We need an earthing contact for the front edges of a module cage's roof and floor: eight a cage, 800,000 a year. It links three things: the cage's sheet, the module inside and the panel outside.

Datum: the sheet's front edge, in mm.
- Sheet 0.25 thick, port 22.88 wide.
- The module slides past the inner face at a gap of 0.15, or 0 to 0.3 when off centre. Its edges arrive from the front.
- The panel's opening lies 0.5 outside the outer face, about 3.6 behind the edge, and is pushed on from the front.
- The sheet has eight slots, 1.5 wide at 2.9 pitch, from 7.6 to 8.7 behind the edge.

Contact must hold along the whole width. Each point of contact should add little to the force of plugging in: about 1 N.

One strip of foil can touch both module and panel if it wraps the edge. I use full-hard 301, 0.05 mm thick, stamped in a fine progressive die with the nose curled last. The rounded nose leads the module in.

Inside are eight separate fingers, so each follows the module by itself. They stand 0.49 mm proud and are pressed by 0.34 mm when the module is centred. Each rests on the front edge of its slot, 7.6 mm back, and gives about 1 N.

Outside are seven arches, 0.76 mm high, which the panel presses by about 0.26 mm. A bar ties their rear ends, so the panel meets no loose tips. The bar has eight holes for laser spot welds to the sheet.

Bar and finger tips flare apart, which opens the clip as it is pushed over the edge. The flared tips stand about 0.15 mm into the port; withdrawal must be tested for catching.

CAD program (FreeCAD, mm):

```python
"""Long spring."""

import math

import FreeCAD as App
import Part
from FreeCAD import Vector

T = 0.25  # thickness of the cage's sheet
FOIL, NOSE_R, FOIL_R = 0.05, 0.2, 1  # thickness of the foil
LAND_Y, CREST_Y, BAR_Y, BAR_END, WELD_Y, WELD_D = 1.2, 3.6, 6.2, 7.6, 7, 0.6
OUTER_RISE, INNER_RISE = 0.75, 0.45  # a panel opening 0.5 outside the sheet presses the arches by 0.26, a centred module the fingers by 0.34
FOIL_SLIT, SLIT_FROM, SLIT_TO = 0.25, 1.6, 5.8
TIP_W, TIP_FROM, TIP_END = 1.2, 7, 8.5
TIP_FLARE, BAR_FLARE, FLARE_L = 0.1, 0.2, 0.5  # tips and bar turn away from the wall, and lead the clip over its edge
LONG_W, LONG_FINGERS, LONG_PITCH, LONG_ARCHES = 21.6, 8, 2.9, 7
X = Vector(1, 0, 0)


def folded(corners, t, r):
    """Section of a bent sheet, from the corners of its middle line and its inside radius."""
    corners = [Vector(0, y, z) for y, z in corners]
    edges = []
    # Out along one skin, back along the other
    for path in (corners, corners[::-1]):
        ways = [(b - a).normalize() for a, b in zip(path, path[1:])]
        sides = [X.cross(way) * (t / 2) for way in ways]
        start = path[0] + sides[0]
        for i, corner in enumerate(path[1:-1]):
            before, after = ways[i], ways[i + 1]
            angle = before.getAngle(after)
            setback = (r + t / 2) * math.tan(angle / 2)
            leg = corner - before * setback + sides[i]
            last = corner + after * setback + sides[i + 1]
            bulge = (last - leg).Length / 2 * math.tan(angle / 4)
            middle = (leg + last) * 0.5 + (before - after).normalize() * bulge
            edges.append(Part.LineSegment(start, leg).toShape())
            edges.append(Part.Arc(leg, middle, last).toShape())
            start = last
        end = path[-1] + sides[-1]
        edges.append(Part.LineSegment(start, end).toShape())
        edges.append(Part.LineSegment(end, path[-1] - sides[-1]).toShape())
    return Part.Face(Part.Wire(edges))


def row(count, step):
    """Places along X of a centred row."""
    return [(i - (count - 1) / 2) * step for i in range(count)]


width = LONG_W
fingers = LONG_FINGERS
pitch = LONG_PITCH
wall_t = T
arches = LONG_ARCHES

skin, nose = (wall_t + FOIL) / 2, NOSE_R + FOIL / 2
low = -skin
high = low + 2 * nose
heel = TIP_END - FLARE_L
dip = INNER_RISE * (heel - BAR_END) / (BAR_END - CREST_Y)
finger = [(0, low), (LAND_Y, low), (CREST_Y, -skin - INNER_RISE), (heel, dip - skin), (TIP_END, -skin - TIP_FLARE)]
arch = [(0, high), (LAND_Y, high), (CREST_Y, skin + OUTER_RISE), (BAR_Y, skin), (BAR_END, skin), (BAR_END + FLARE_L, skin + BAR_FLARE)]

mid = low + nose
outer_r = NOSE_R + FOIL
bend = Part.Face(Part.Wire([
    Part.Arc(Vector(0, 0, mid + outer_r), Vector(0, -outer_r, mid), Vector(0, 0, mid - outer_r)).toShape(),
    Part.LineSegment(Vector(0, 0, mid - outer_r), Vector(0, 0, mid - NOSE_R)).toShape(),
    Part.Arc(Vector(0, 0, mid - NOSE_R), Vector(0, -NOSE_R, mid), Vector(0, 0, mid + NOSE_R)).toShape(),
    Part.LineSegment(Vector(0, 0, mid + NOSE_R), Vector(0, 0, mid + outer_r)).toShape(),
]))

sections = [bend, folded(finger, FOIL, FOIL_R), folded(arch, FOIL, FOIL_R)]
sheets = [section.extrude(X * width) for section in sections]
clip = sheets[0].multiFuse(sheets[1:]).removeSplitter()
clip.translate(Vector(-width / 2, 0, 0))

# Slits between the fingers, and their narrow tips
finger_slits = [
    Part.makeBox(FOIL_SLIT, TIP_END, 2 * OUTER_RISE, Vector(x - FOIL_SLIT / 2, SLIT_FROM, mid - 2 * OUTER_RISE))
    for x in row(fingers - 1, pitch)
]
tip_gap = pitch - TIP_W
tip_gaps = [
    Part.makeBox(tip_gap, TIP_END, 2 * OUTER_RISE, Vector(x - tip_gap / 2, TIP_FROM, mid - 2 * OUTER_RISE))
    for x in row(fingers + 1, pitch)
]
arch_slits = [
    Part.makeBox(FOIL_SLIT, SLIT_TO - SLIT_FROM, 2 * OUTER_RISE, Vector(x - FOIL_SLIT / 2, SLIT_FROM, mid))
    for x in row(arches - 1, pitch)
]
weld_holes = [
    Part.makeCylinder(WELD_D / 2, 2 * OUTER_RISE, Vector(x, WELD_Y, mid))
    for x in row(fingers, pitch)
]

result = clip
for cutters in (finger_slits, tip_gaps, arch_slits, weld_holes):
    result = result.cut(Part.makeCompound(cutters))
result = result.removeSplitter()
Part.show(result)
```
